This is the fixed half of a quick coupling under a drone's nose, from which a camera of up to 0.93 kg hangs. Allow three times its weight, 27 N, in a landing.

z = 0 is the face where the camera's head meets you, z is upward and angles start from aft. The head is 44 mm across. Three lugs at 0, 110 and 250°, each 40° wide, reach 24 mm radius and 3 mm below the face. It must enter one way only.

A hand ring with a 48.3 mm bore turns 45° round you and stands up to z = 7. It hangs by 1.5 mm runners on your top at z = 3, which reach in to 22.25 mm radius. They span 30-87°, 140-227° and 280-337° when locked, and you stop them at both ends. Its 38° lips reach in as far and pass down over the lug positions during assembly.

A plate above, at z = 10, has 3.2 mm holes at 18.5 mm radius, at 0, 120 and 240°. At the front a sprung bolt, 6 mm wide, with its tail at 18 mm radius, slides 2 mm inward from z = 4.8 up; its spring is 3.6 × 7.5 mm. A 12 × 20 mm contact block, with a 15 × 23 mm flange on your top, goes in the middle, inside a 26 × 33 × 2 mm foam seal. It gets rained on. 20,000 a year.

Wear from repeated camera changes and the many small features point to a die casting in A380. Two die halves form it all, and only three M3 threads are cut afterwards.

The base is a 3 mm disc of 48 mm diameter with a thin skirt below. Three slots interrupt the skirt at the lugs' uneven angles. They key the head, take its twist, and let the ring's lips pass down at assembly.

On top, three small pegs span 22-30°, 132-140° and 272-280°. They fill the gaps between the runners' two end positions, so all three share the stop at either end of the 45°.

Three columns rise 7 mm to the plate. Between them the sides are open, but the ring's wall stands 4 mm above the disc. Rain that gathers behind it runs into the three slots, which cut the disc's edge too, but the camera's lugs fill them up to z = 0. Only gaps of a few tenths of a millimetre are left, so it stands there. Before the ring is made, it needs three notches through its wall, 4 mm wide, one at each slot: at 10° (clear of its casting gate at 0°), 110° and 250° when locked, from its top down to z = 0. The model below has only the fixed half, so it doesn't show the ring or these notches. At 27 N each column carries about 9 N plus the camera's sway.

A slotted block at the front guides the bolt and backs its spring. It ends 21.5 mm from the axis, which leaves 0.36 mm between its outer corners and the runners. At 21.8 mm they would come within 0.07 mm, less than the ring's 0.15 mm of play, and could rub. The seal's groove is 1.4 mm deep, which squeezes the 2 mm foam by 30%.

CAD program (FreeCAD, mm):

```python
"""Payload socket. z = 217 here is the face that meets the camera's head, the brief's z = 0; x points aft."""

import math
import FreeCAD as App
import Part
from FreeCAD import Vector

DRAFT, CAST_DRAFT = 1.0, 1.5
PITCH = {2: 0.4, 3: 0.5, 4: 0.7}  # ISO metric coarse
PLATE_Z = 227
COUPLING_Z = 217
RING_D = 54
HEAD_D = 44
HEAD_LUGS = (0, 110, 250)
HEAD_LUG_ARC = 40
HEAD_LUG_R = 24
LEDGE_Z = 214
SOCKET_TOP, RUNNER_T, PEG_ARC, COUPLING_SEAL, COUPLING_SEAL_GAP = 220, 1.5, (22, 30), (26, 33, 2), 1.4
BOLT_X = (18, 25.7)
BOLT_Z = (221.8, 226.8)
BOLT_W = 6
BOLT_TRAVEL = 2
BOLT_SPRING_D = 3.6
BOLT_SPRING_L = 7.5
SOCKET_SCREW_R = 18.5
Z_AXIS = Vector(0, 0, 1)


def rect(w, h, x=0, y=0):
    return span(x - w / 2, x + w / 2, y - h / 2, y + h / 2)


def span(x0, x1, y0, y1):
    return [(x0, y0), (x1, y0), (x1, y1), (x0, y1)]


def polar(r, count, start=0):
    return [(r * math.cos(a), r * math.sin(a)) for a in (math.radians(start + 360 * k / count) for k in range(count))]


def outline(points, z, r=0, inset=0):
    """The wire through the counterclockwise points at z, set in by inset, its corners rounded to r."""
    points = [Vector(x, y, z) for x, y in points]
    radius = r - inset if r else 0
    corners = []
    for before, p, after in zip(points[-1:] + points, points, points[1:] + points[:1]):
        u, v = (p - before).normalize(), (after - p).normalize()
        turn = math.atan2(u.cross(v).z, u.dot(v))
        p = p + Z_AXIS.cross(u + v) * (inset / (1 + u.dot(v)))
        reach = radius * math.tan(turn / 2)
        middle = p + (v - u).normalize() * (radius * (1 / math.cos(turn / 2) - 1))
        corners.append((p - u * reach, middle, p + v * reach))
    if not r:
        return Part.makePolygon([corner[1] for corner in corners + corners[:1]])
    edges = []
    for corner, following in zip(corners, corners[1:] + corners[:1]):
        edges.append(Part.Arc(*corner).toShape())
        edges.append(Part.makeLine(corner[2], following[0]))
    return Part.Wire(edges)


def lean(height, draft):
    return abs(height) * math.tan(math.radians(draft))


def tiers(points, levels, r=0):
    """Loft of one outline through levels of (height, inset)."""
    return Part.makeLoft([outline(points, z, r, inset) for z, inset in levels], True, True)


def pad(points, z0, z1, r=0, draft=DRAFT):
    """Drafted extrusion, full size at z0."""
    return tiers(points, [(z0, 0), (z1, lean(z1 - z0, draft))], r)


def turned(profile, angle=360):
    """A profile of (radius, height) revolved about z."""
    points = [Vector(r, 0, z) for r, z in profile]
    face = Part.Face(Part.makePolygon(points + points[:1]))
    return face.revolve(Vector(0, 0, 0), Z_AXIS, angle)


def post(d, z0, z1, x=0, y=0, draft=DRAFT):
    """Drafted round boss, d across at z0."""
    return Part.makeCone(d / 2, d / 2 - lean(z1 - z0, draft), abs(z1 - z0), Vector(x, y, z0), Vector(0, 0, z1 - z0))


def sector(r0, r1, z0, z1, start, angle):
    """Part of a ring."""
    return turned(span(r0, r1, z0, z1), angle).rotated(Vector(0, 0, 0), Z_AXIS, start)


def spoke(r, angle):
    return polar(r, 1, angle)[0]


def tap(x, y, z, size, length):
    """A tapped hole down from z, with its drilled core."""
    r, bottom = (size - PITCH[size]) / 2, z - length - 3 * PITCH[size]
    hole = turned([
        (0, bottom - 0.6 * r),
        (r, bottom),
        (r, z - length),
        (size / 2, z - length),
        (size / 2, z + 0.5),
        (0, z + 0.5),
    ])
    return hole.translated(Vector(x, y, 0))


SOCKET_SCREWS = polar(SOCKET_SCREW_R, 3)
SOCKET_HOLES = [tap(x, y, PLATE_Z, 3, 6) for x, y in SOCKET_SCREWS]
BOLT_PLANE = App.Placement(Vector(0, 0, 0), App.Rotation(Z_AXIS, 180)).toMatrix()  # x toward the front, where the bolt slides


def make_payload_socket(cast=False):
    """Open at the sides above the hand ring, which rises to z = 224."""
    pilot, tail, floor, seat = HEAD_D / 2 + 0.1, BOLT_X[0], BOLT_Z[0] - 0.1, BOLT_X[0] - BOLT_SPRING_L
    socket = turned([
        (0, COUPLING_Z),
        (pilot, COUPLING_Z),
        (pilot + 0.05, LEDGE_Z + 0.7),
        (pilot + 0.5, LEDGE_Z + 0.2),
        (HEAD_LUG_R - 0.1, LEDGE_Z + 0.2),
        (HEAD_LUG_R, SOCKET_TOP),
        (0, SOCKET_TOP),
    ])
    for angle in HEAD_LUGS:
        slot = [spoke(r, angle + way * (HEAD_LUG_ARC / 2 + 0.2)) for r, way in ((15, -1), (30, -1), (30, 1), (15, 1))]
        gap = tiers(slot, [(SOCKET_TOP, 0), (LEDGE_Z + 0.8, -0.08), (LEDGE_Z, -0.8)])
        socket = socket.cut(gap.cut(post(HEAD_D, SOCKET_TOP, LEDGE_Z, draft=CAST_DRAFT)))
        stop = sector(pilot + 0.1, HEAD_LUG_R - 0.2, SOCKET_TOP, SOCKET_TOP + RUNNER_T, angle + PEG_ARC[0], PEG_ARC[1] - PEG_ARC[0])
        socket = socket.fuse(stop)  # the ring's stops
    for x, y in SOCKET_SCREWS:
        socket = socket.fuse(post(6.4, SOCKET_TOP, PLATE_Z, x, y, CAST_DRAFT))

    guide = pad(span(seat - 2, pilot - 0.6, -BOLT_W / 2 - 2, BOLT_W / 2 + 2), SOCKET_TOP, PLATE_Z, 1, CAST_DRAFT)
    socket = socket.fuse(guide.transformed(BOLT_PLANE)).removeSplitter()  # guide of the bolt, its corners clear of the ring's runners
    channel = pad(span(tail - BOLT_TRAVEL, RING_D, -BOLT_W / 2 - 0.1, BOLT_W / 2 + 0.1), floor, PLATE_Z, draft=-DRAFT)
    socket = socket.cut(channel.transformed(BOLT_PLANE))
    spring = pad(span(seat, tail, -BOLT_SPRING_D / 2 - 0.15, BOLT_SPRING_D / 2 + 0.15), floor + 0.6, PLATE_Z, draft=-DRAFT)
    socket = socket.cut(spring.transformed(BOLT_PLANE))

    inner, outer = COUPLING_SEAL[0] / 2 - 0.1, COUPLING_SEAL[1] / 2 + 0.3
    bed, flare = COUPLING_Z + COUPLING_SEAL_GAP, lean(COUPLING_SEAL_GAP, 2 * CAST_DRAFT)
    socket = socket.cut(turned([(inner - flare, COUPLING_Z), (outer + flare, COUPLING_Z), (outer, bed), (inner, bed)]))  # groove of the seal
    socket = socket.cut(pad(rect(12.1, 20.1), COUPLING_Z, SOCKET_TOP, 1, -DRAFT))
    if not cast:
        for hole in SOCKET_HOLES:
            socket = socket.cut(hole)
    return socket.removeSplitter()


result = make_payload_socket()
Part.show(result)
```
